Please design a wheel that sits on a pinion's toothed stub in a compact servo. Its lower face is z 0.

The stub is 5.8 mm long: 12 teeth of module 0.8, shift +0.5, turned down to 10.6 mm over their tips. A pinion of 11 teeth, module 0.6, shift +0.45, drives the wheel at 14.4 mm centres; its teeth reach from z -1.2 to 5.8. On the opposite side an 11 mm shaft passes, 17.2 mm from the wheel's axis. A gear turns below, with its top at z -0.4, and a fixed bush face lies above at z 6.0.

The wheel must pass 6.9 N m at stall, for seconds at a time, and run true, since its errors reach the servo's output. It works in grease. Quantity: 1,200 a year.

Module 0.6 at 14.4 mm centres makes 48 teeth in all, so this wheel has 37. Its shift of -0.45 balances the pinion's and brings the outside to 22.9 mm. The passing shaft leaves a radius of 11.7 mm, and the wheel takes 11.4.

It is a plain ring as thick as the stub is long, 5.8 mm, so the full length carries 6.9 / 0.0111 = 620 N at the teeth. That load and the small module call for 16MnCr5, hobbed and case-hardened, with ground faces.

The broached hole does two jobs. It is 0.03 mm tight on the stub's tips, which centres the wheel. The flanks have 0.02 mm of play and carry the torque: about 1.4 kN over twelve flanks of 0.78 x 5.8 mm, or 26 MPa if they share it. Some 4.8 mm of solid metal is left between the hole and the tooth roots.

CAD program (CadQuery, mm):

```python
"""Third wheel."""

import math
import cadquery as cq

BACKLASH, CLOSE_BACKLASH = 0.03, 0.015  # off each tooth


class Gear:
    def __init__(self, teeth, module, shift, backlash=BACKLASH, angle=20):
        self.teeth, self.module, self.shift = teeth, module, shift
        self.backlash, self.angle = backlash, angle


WHEEL_3 = Gear(37, 0.6, -0.45, CLOSE_BACKLASH)
PINION_3 = Gear(12, 0.8, 0.5, CLOSE_BACKLASH)
WHEEL_3_T = 5.8
STUB_3 = (9, 10.6)
STUB_PRESS, STUB_PLAY = 0.03, 0.02  # a wheel grips the ground tips of the stubs; their flanks carry the torque
TOOTH_CHAMFER = 0.15


def polar(r, a):
    return r * math.cos(a), r * math.sin(a)


def tip_d(gear):
    return gear.module * (gear.teeth + 2 + 2 * gear.shift)


def root_d(gear):
    return gear.module * (gear.teeth - 2.5 + 2 * gear.shift)


def half_tooth(gear, r, thicker=0):
    """Half the angle that a tooth fills at radius r."""
    angle, pitch_r = math.radians(gear.angle), gear.module * gear.teeth / 2
    here = math.acos(min(pitch_r * math.cos(angle) / r, 1))
    thickness = gear.module * (math.pi / 2 + 2 * gear.shift * math.tan(angle)) - gear.backlash + thicker
    return thickness / (2 * pitch_r) + math.tan(angle) - angle - math.tan(here) + here


def teeth(gear, outside=None):
    """Involute teeth with the root fillet that a hob leaves, the first one on +x."""
    root, tip, step = root_d(gear) / 2, (outside or tip_d(gear)) / 2, math.tau / gear.teeth
    pitch_r, slope = gear.module * gear.teeth / 2, math.tan(math.radians(gear.angle))
    land, roll = gear.module * (math.pi / 4 - 1.25 * slope) + gear.backlash / 2, (pitch_r - root) / slope
    start = math.hypot(root, roll)
    flank = [(r, half_tooth(gear, r)) for r in (start + (tip - start) * t for t in (0, 0.08, 0.25, 0.55, 1))]
    foot = [(math.hypot(root, u), step / 2 - math.atan(u / root) + (u - land) / pitch_r) for u in (0, roll / 2)] + flank[:1]
    outline = cq.Workplane("XY").moveTo(*polar(foot[0][0], -foot[0][1]))
    for k in range(gear.teeth):
        mid = k * step
        outline = (
            outline
            .threePointArc(*[polar(r, mid - a) for r, a in foot[1:]])
            .spline([polar(r, mid - a) for r, a in flank[1:]], includeCurrent=True)
            .threePointArc(polar(tip, mid), polar(tip, mid + flank[-1][1]))
            .spline([polar(r, mid + a) for r, a in flank[-2::-1]], includeCurrent=True)
            .threePointArc(*[polar(r, mid + a) for r, a in foot[1::-1]])
            .threePointArc(polar(root, mid + step / 2), polar(root, mid + step - foot[0][1]))
        )
    return outline.close()


def toothed_hole(gear, inner, outer, play):
    """The broached hole that takes a gear's teeth between two diameters, with play on their flanks."""
    flank = [(r, half_tooth(gear, r, play)) for r in ((inner + (outer - inner) * k / 3) / 2 for k in range(4))]
    tooth = [(r, -a) for r, a in flank] + [(outer / 2, flank[-1][1] * k / 2) for k in (-1, 0, 1)] + flank[::-1]
    points = [polar(r, k * math.tau / gear.teeth + a) for k in range(gear.teeth) for r, a in tooth]
    return cq.Workplane("XY").polyline(points).close()


def wheel_hole(pinion, stub):
    return toothed_hole(pinion, stub[0], stub[1] - STUB_PRESS, STUB_PLAY)


def turned(profile):
    """The half section (radius, height) of a round piece."""
    return cq.Workplane("XZ").polyline(profile).close()


def ring_profile(bore, outside, length, inner=TOOTH_CHAMFER, outer=TOOTH_CHAMFER):
    a, b = bore / 2, outside / 2
    return [(a + inner, 0), (b - outer, 0), (b, outer), (b, length - outer), (b - outer, length),
            (a + inner, length), (a, length - inner), (a, inner)]


profile = ring_profile(STUB_3[0], tip_d(WHEEL_3), WHEEL_3_T)
gear = WHEEL_3
hole = wheel_hole(PINION_3, STUB_3)

result = (
    turned(profile)
    .revolve(360, (0, 0, 0), (0, 1, 0))
    .intersect(teeth(gear, tip_d(gear) + BACKLASH).extrude(WHEEL_3_T))
    .cut(hole.extrude(WHEEL_3_T))
)
```
